A hand lever swings to and fro on a shaft, and its pawl must turn the shaft in either direction through this wheel. The shaft passes 300 N m by a hexagon, 23.8 mm across flats.

The lever's cheeks stand 21 mm apart. The pawl between them is 20 mm wide. Its two noses, one for each direction, are about 5 mm wide where they enter the wheel and reach in to 24.2 mm from the shaft's axis; its eye comes to 28.1 mm from that axis. The user has only 35° of swing in tight places, and 2° of that is lost in the pawl's slack. The wheel lies open to rain and grit, with a little oil. We need 3,000 a year.

One tooth may take 33° at most, so eleven teeth would just do. I choose 13, which makes it 27.7° and leaves some swing in hand.

The pawl pushes both ways, so the gaps are square and symmetrical: 6 mm wide, with the floor at a radius of 23 mm. The wheel is 55 mm across, which clears the pawl's eye by 0.6 mm. At the teeth, 300 N m becomes about 12 kN. A tooth is 6 mm thick just above its root radius, so the shear is 12 kN / (6 × 20.6 mm) = 97 MPa. The 2.1 mm root radii soften the notch.

The width is 20.6 mm, which fills the gap between the cheeks with 0.4 mm to spare. The bore is a hexagon 24 mm across flats, broached through, with no loose key to lose.

It is turned from 16MnCr5, the gaps are milled, and it is case-hardened, because nose and tooth meet on a small area in grit.

The part in CadQuery (millimetres):

```python
"""Ratchet wheel."""

import math

import cadquery as cq

HEX_AF = 24
WHEEL_R, WHEEL_W, WHEEL_TEETH, NOTCH_W, NOTCH_ROOT, NOTCH_R = 27.5, 20.6, 13, 6, 23, 2.1

wheel = (
    cq.Workplane("XY")
    .circle(WHEEL_R)
    .polygon(6, HEX_AF / math.cos(math.pi / 6))
    .extrude(WHEEL_W / 2, both=True)
)

notch = cq.Workplane("XY").box(10, NOTCH_W, WHEEL_W + 2).edges("|Z").fillet(NOTCH_R)
notches = (
    cq.Workplane("XY")
    .polarArray(NOTCH_ROOT + 5, 0, 360, WHEEL_TEETH)
    .eachpoint(lambda loc: notch.val().moved(loc))
)

result = wheel.cut(notches)
```
